One end of a ball nut is open to dust, and the seal beyond it can't reach into the screw's groove. This part must keep the groove clean and oiled there, with a year between services.

It sits in a 19.5 mm bore in the nut body, against a shoulder at x = 0; the bore runs on for 25 mm to the open end. The screw is 15 mm in diameter, with a right-hand groove of 10 mm lead for 3.175 mm balls on a 15.5 mm circle. The groove passes directly under the screw's axis at x = 3. The body has an M3 thread from below at x = 5.5.

The screw turns inside at up to 4,200 rpm either way, and drags the part round and along. 3,000 a year are needed.

Wiping and oiling can be one job if the material gives up oil, so I mould the ring from polyethylene filled with mineral oil. It is 8 mm long and 19.3 mm in diameter. Its 15.3 mm bore clears the screw's lands, and only a tooth enters the groove. The tooth spans 30 degrees, centred under the screw at x = 3, and has the groove's own section.

A set screw in the body's thread enters a slot in the underside, 3.2 mm wide and 0.9 mm deep. The slot is closed towards the shoulder, so the screw's tip keeps the ring from moving out and from turning, and the ring slides in past the hole before the screw goes home.

The bore widens by 1 degree both ways from the tooth's middle, so two core pins can meet there. The gate is on a flat on top, 0.7 mm clear of the body, where its stub touches nothing.

The part in CadQuery (millimetres):

```python
"""Nut wiper. Oil-filled ring that closes the nut's open end; its tooth wipes and oils the screw's groove"""

import math
import cadquery as cq

CONTACT_ANGLE, BALL_PLAY = 45, 0.003  # the play is set by the choice of ball gauge
LEAD = 10
SCREW_BALL_D = 3.175
BALL_CIRCLE_R = 7.75
ARCH_R, ARCH_FROM, ARCH_TO = 1.72, 32, 55  # flanks of the Gothic arch, in degrees from its root
ROOT_W = 1.3  # the root is relieved, and holds grease
SLIDER_L = 60
POCKET_X = -12
NUT_L = 35
NUT_RELIEF_D = 19.5
WIPER_D, WIPER_BORE, WIPER_W, WIPER_ARC = 19.3, 15.3, 8, 30  # the arc is its tooth's, in degrees
WIPER_SCREW_X = 5.5
WIPER_SLOT_W = 3.2
WIPER_SLOT_H = 0.9
CORE_DRAFT = 1
GATE_ROOM = 0.7  # between a gate and its seat, for a vestige of up to 0.5
CAP_X = SLIDER_L / 2
LEAD_ANGLE = math.atan(LEAD / (2 * math.pi * BALL_CIRCLE_R))
WIPER_X = NUT_L - CAP_X
WIPER_FLAT_Z = NUT_RELIEF_D / 2 - GATE_ROOM
WIPER_TOOTH_X = (POCKET_X - WIPER_X) % LEAD  # where the groove passes under the screw


def arch_centre(way):
    """How far a flank's centre lies from the ball's, along the screw and across it; the lead stretches the ball's track to an ellipse."""
    sin, cos = math.sin(math.radians(CONTACT_ANGLE)), math.cos(math.radians(CONTACT_ANGLE))
    short = SCREW_BALL_D / 2
    long = short * math.sqrt(1 + math.tan(LEAD_ANGLE) ** 2 * BALL_CIRCLE_R / (BALL_CIRCLE_R + way * short * cos))
    reach = math.hypot(long * sin, short * cos)
    return (ARCH_R - BALL_PLAY - long ** 2 / reach) * sin, (ARCH_R - BALL_PLAY - short ** 2 / reach) * cos


def on_arch(way, angle, radius=ARCH_R):
    """A point of a flank, so many degrees from the root: its radius, and its distance from the groove's middle."""
    along, across = arch_centre(way)
    angle = math.radians(angle)
    return BALL_CIRCLE_R + way * (radius * math.cos(angle) - across), radius * math.sin(angle) - along


def on_slope(way, angle, half, radius=ARCH_R):
    """The groove's radius where it is 2 x half wide, on the straight flank that meets the arch at that angle."""
    r, across = on_arch(way, angle, radius)
    return r + way * (across - half) * math.tan(math.radians(ARCH_TO))


def groove_turn(way, turns=1):
    """Ball groove about X, from the +y side at x = 0; way is -1 in the shaft and 1 in the nut."""
    (low_r, low), (high_r, high) = on_arch(way, ARCH_FROM), on_arch(way, ARCH_TO)
    mid_r, mid = on_arch(way, (ARCH_FROM + ARCH_TO) / 2)
    rim = 0.75 * SCREW_BALL_D
    root_r, rim_r = on_slope(way, ARCH_FROM, ROOT_W / 2), on_slope(way, ARCH_TO, rim)
    path = cq.Wire.makeHelix(LEAD, turns * LEAD, BALL_CIRCLE_R)
    turn = (
        cq.Workplane("XZ")
        .moveTo(root_r, ROOT_W / 2)
        .lineTo(low_r, low)
        .threePointArc((mid_r, mid), (high_r, high))
        .lineTo(rim_r, rim)
        .lineTo(rim_r, -rim)
        .lineTo(high_r, -high)
        .threePointArc((mid_r, -mid), (low_r, -low))
        .lineTo(root_r, -ROOT_W / 2)
        .close()
        .sweep(cq.Workplane(path), isFrenet=True)
    )
    return turn.val().moved(cq.Location(cq.Plane.named("YZ")))


def on_helix(x, phase_x):
    """The place of a groove turn that starts at x."""
    return cq.Location(cq.Vector(x, 0, 0), cq.Vector(1, 0, 0), (x - phase_x) / LEAD * 360 % 360)


draft = math.tan(math.radians(CORE_DRAFT))
wiper = (
    cq.Workplane("XY")
    .polyline([
        (0, WIPER_D / 2),
        (WIPER_W, WIPER_D / 2 - WIPER_W * draft),
        (WIPER_W, WIPER_BORE / 2 + (WIPER_W - WIPER_TOOTH_X) * draft),
        (WIPER_TOOTH_X, WIPER_BORE / 2),
        (0, WIPER_BORE / 2 + WIPER_TOOTH_X * draft),
    ])
    .close()
    .revolve(360, (0, 0, 0), (1, 0, 0))
)
tooth = groove_turn(-1, WIPER_ARC / 360).moved(
    on_helix(WIPER_TOOTH_X - LEAD * WIPER_ARC / 720, WIPER_TOOTH_X + LEAD / 4)
)
wiper = wiper.union(cq.Workplane(obj=tooth))

# The set screw's tip lies at the end of a slot, and keeps the ring against its shoulder and from turning
slot = (
    cq.Workplane("XY", origin=(WIPER_W, 0, WIPER_SLOT_H - WIPER_D / 2))
    .slot2D(2 * (WIPER_W - WIPER_SCREW_X) + WIPER_SLOT_W, WIPER_SLOT_W)
    .extrude(-WIPER_SLOT_H)
)
wiper = wiper.cut(slot)

# Flat for the gate, opposite the slot
above_flat = (
    cq.Workplane("XY", origin=(0, 0, WIPER_FLAT_Z))
    .rect(2 * WIPER_D, 2 * WIPER_D)
    .extrude(WIPER_D)
)
result = wiper.cut(above_flat)
```
